Under the nose of our quadcopter a small twin camera tilts from level to straight down. Design its housing; a separate front plate, which is glued in, closes it 36 mm ahead of the tilt axis.

All sizes count from that axis, with x across. The aircraft's rounded belly comes within 18.4 mm of it. Two brackets hold the housing, with inner faces at x = ±23 mm. The left one has a fixed hollow journal, 6 mm in diameter, that reaches in to x = -19.4 and brings the cable. On the right, a motor case 16 mm across and 8 mm long is glued inside the wall, and its 8 mm output passes out to the bracket.

Behind the plate sit a 22 mm square thermal camera at x = -10, whose back is 18 mm from the axis, and a 16 mm square day camera at x = 11. The tilt motor is tiny, so weight counts. Outdoor use; 200 a year.

The belly is close, so I make the back a half cylinder about the tilt axis, with a radius of 12.5 mm. It keeps the same 5.9 mm gap at every angle. From there two flat sides run forward to the open front, where the cameras go in with their plate.

The walls are 1.1 mm. Inside, that leaves 22.8 mm of height for the 22 mm camera and 42.8 mm of width for both. The outside is 45 mm wide, with 0.5 mm to each bracket.

On the left a 6.3 mm hole turns on the journal. A boss 2 mm long behind it lengthens the bearing to 3.1 mm, as the bare wall would wear. On the right an 8.6 mm hole clears the output.

Thin walls, a closed back and an inner boss would need a costly mould for 200 a year. PA12 printed from powder needs none, is light, and runs well enough on the fixed journal, as the housing turns slowly.

The part in FreeCAD (millimetres):

```python
"""Camera body."""

import FreeCAD as App
import Part
from FreeCAD import Vector

EYE_L = 38
EYE_W = 45
EYE_H = 25
EYE_WALL = 1.1


def rod(d, start, way, length):
    return Part.makeCylinder(d / 2, length, Vector(*start), Vector(*way))


def eye_body(inset):
    r, front = EYE_H / 2 - inset, 2 - EYE_L
    x = EYE_W / 2 - inset
    sides = Part.makePolygon([
        Vector(-x, 0, r),
        Vector(-x, front, r),
        Vector(-x, front, -r),
        Vector(-x, 0, -r),
    ])
    back = Part.Arc(Vector(-x, 0, -r), Vector(-x, r, 0), Vector(-x, 0, r)).toShape()
    body = Part.Face(Part.Wire(sides.Edges + [back])).extrude(Vector(2 * x, 0, 0))
    edges = [e for e in body.Edges if abs(e.CenterOfMass.x) > 1 and e.CenterOfMass.y > front + 1]
    return body.makeFillet(3 - inset, edges)


wall_x = EYE_W / 2 - EYE_WALL
body = eye_body(0).cut(eye_body(EYE_WALL))
body = body.fuse(rod(9, (-wall_x, 0, 0), (1, 0, 0), 2)).removeSplitter()
body = body.cut(rod(6.3, (-EYE_W, 0, 0), (1, 0, 0), EYE_W))
body = body.cut(rod(8.6, (0, 0, 0), (1, 0, 0), EYE_W))

result = body
Part.show(result)
```
